Please design the handle that turns a clamp screw on an outboard motor's stern bracket. There are two screws on each motor, so 10,000 handles a year.

Take the pivot as datum. It is a 4 mm pin across the screw's outer end. There the screw, 13 mm in diameter, is cut away to a flat through its axis, and the handle lies on that flat. The flat ends at a shoulder 10 mm from the pivot, toward the thread.

The handle must swing from square across the screw, through straight out, to square on the other side, and stop just past square. The two screws are 120 mm apart, and their handles must pass when both point inward.

Allow for a hand pushing 100 N at 50 mm from the pivot, along the pin's axis. Expect wet hands and salt spray.

The load bends the handle through its thickness: 100 N at 50 mm is 5 Nm. I make it a flat bar 19 mm wide and 6 mm thick. At the 4.2 mm pivot hole that gives about 56 MPa, which A380 aluminium carries.

At 10,000 a year pressure die casting suits it. The edges have 2 degrees of draft, the pivot hole is drilled, and the piece is tumbled and painted.

The pivot end is rounded to 9.5 mm radius, which clears the shoulder by 0.5 mm. About 4 degrees past square, the straight edge meets the shoulder and stops the swing.

The free end is 57 mm from the pivot. That is inside the 60 mm each handle may use when both point inward. A 10 mm hole goes through near that end.

The model, in OpenSCAD:

```openscad
// Clamp handle.

$fn = 96;

HANDLE_HOLE = 4.2;

thickness = 6;
end_radius = 9.5;
corner_radius = 3;
corner_x = end_radius - corner_radius;
corner_z = -54;
draft = 2;

opening_d = 10;
opening_z = -46;
opening_draft = 3;

eps = 0.01;

module drafted_disc(r) {
    cylinder(h = thickness, r1 = r, r2 = r - thickness * tan(draft));
}

// The handle narrows by its draft as it leaves the XZ plane.
module handle_casting() {
    rotate([90, 0, 0])
        difference() {
            hull() {
                drafted_disc(end_radius);
                for (x = [-corner_x, corner_x])
                    translate([x, corner_z, 0])
                        drafted_disc(corner_radius);
            }
            translate([0, opening_z, -eps])
                cylinder(
                    h = thickness + 2 * eps,
                    r1 = opening_d / 2 - eps * tan(opening_draft),
                    r2 = opening_d / 2 + (thickness + eps) * tan(opening_draft)
                );
        }
}

difference() {
    handle_casting();
    translate([0, eps, 0])
        rotate([90, 0, 0])
            cylinder(h = thickness + 2 * eps, d = HANDLE_HOLE);
}
```
